- Two of these hang a safety bumper under each end of a driverless vehicle and let it swing back when it touches something.
- Datum: pivot, an M20 bolt between lugs 27 mm apart.
- The housing's floor lies 505 to 515 mm below. The arm passes it in a slot 31 wide, whose front end is 38 mm ahead of the pivot and serves as the rest position.
- A strap under the floor, 155 mm behind the pivot, meets the arm's rear edge and ends the swing.
- An inductive switch, 550 mm below and 26 ahead, faces the arm's side from 3 mm. The arm covers it at rest and must free it as it swings.
- The bumper's inner face is 176 mm ahead. Two ribs on it leave 267 mm between them, from 599 to 866 below.
- A spring pulls down with 800 N on an M12 post, 300 mm behind the pivot.
- About 600 N on the bumper's middle, 733 mm below, must start the swing; travel is 8°.
- Sideways rub: 1 kN an arm.
- 120 a year.

One flat plate can be hanger, spring lever and bracket at once, so the arm is plasma cut from 25 mm S355.

The tail puts the spring 300 mm behind the pivot. At the bumper that gives 800 × 300 / 733 = 327 N an arm, or about 650 N for the pair. The bumper's weight hangs ahead of the pivot and takes some 55 N off, so about 600 N start the swing. A swing of 8° moves the bar's middle back by about 100 mm.

The shank is 118 mm wide. Its front edge is straight and rests on the end of the floor's slot. Below the floor it steps forward to a foot 267 mm high, which fits between the ribs and is welded to them and to the bar.

Sideways rub decides the thickness: 1 kN causes about 55 MPa, where 12 mm plate would see some 240. The 25 mm also has room for the 15 mm of thread by which the spring's post, an M12 × 55 screw, enters it.

Pivot and thread are made after welding, so that both arms of a bumper line up.

The part in CadQuery (millimetres):

```python
"""Bumper arm. Pivot at the origin, x downward, y toward the bar. Its foot is welded between the bar's ribs."""

import math
import cadquery as cq

LENGTH = 14800
LOADING_Z = 1700
PAD_T, DECK_T = 30, 12
DECK_Z = LOADING_Z - PAD_T
UNDER_Z = DECK_Z - DECK_T
NOSE_Y = 7290
NOSE_Z = 925
NOSE_T = 12
FRAME_END_Y = NOSE_Y - NOSE_T
STOP_Z = 1600
STOP_T = 25
STOP_HOLE = 20.5
STOP_POST_D = 12
BUMPER_Z = 550
BUMPER_H = 315
BUMPER_T = 4
BUMPER_RIB_INSET = 20
SWING_Y = FRAME_END_Y - (UNDER_Z - STOP_Z)
SWING_Z = 1440
SWING_FRONT = 38
SWING_BACK = 80
SWING_TAIL = 300
TAIL_R = 28


def polar(r, angle):
    return r * math.cos(math.radians(angle)), r * math.sin(math.radians(angle))


def tail(angle):
    """The point at this angle on the tail's round end."""
    x, y = polar(TAIL_R, angle)
    return x, y - SWING_TAIL


top, bottom = (SWING_Z - BUMPER_Z - z for z in (BUMPER_H - BUMPER_RIB_INSET, BUMPER_RIB_INSET))
top, bottom, bar, floor = top + BUMPER_T, bottom - BUMPER_T, LENGTH / 2 - BUMPER_T - SWING_Y, SWING_Z - NOSE_Z

# Corners to round: x, y, radius
inner, knee, neck = (55, -SWING_BACK, 60), (floor + 100, -SWING_BACK, 100), (top, SWING_FRONT, 20)

# Angles at which the straight edges touch the round ends
left = 180 + math.degrees(math.asin((SWING_FRONT - TAIL_R) / SWING_TAIL))
dx, dy = inner[0], inner[1] + SWING_TAIL
right = math.degrees(math.atan2(dy, dx) - math.acos(TAIL_R / math.hypot(dx, dy)))

result = (
    cq.Workplane("XY")
    .moveTo(*tail(right))
    .lineTo(*inner[:2])
    .lineTo(*knee[:2])
    .lineTo(bottom, bar - 60)
    .lineTo(bottom, bar)
    .lineTo(top, bar)
    .lineTo(*neck[:2])
    .lineTo(0, SWING_FRONT)
    .threePointArc(polar(SWING_FRONT, 135), polar(SWING_FRONT, left))
    .lineTo(*tail(left))
    .threePointArc(tail(270), tail(right))
    .close()
    .extrude(STOP_T)
)

for x, y, r in (inner, knee, neck):
    result = result.edges("|Z").edges(cq.selectors.NearestToPointSelector((x, y, STOP_T / 2))).fillet(r)

result = (
    result.faces(">Z")
    .workplane(origin=(0, 0, 0))
    .hole(STOP_HOLE)
    .pushPoints([(0, -SWING_TAIL)])
    .hole(STOP_POST_D)
)
```
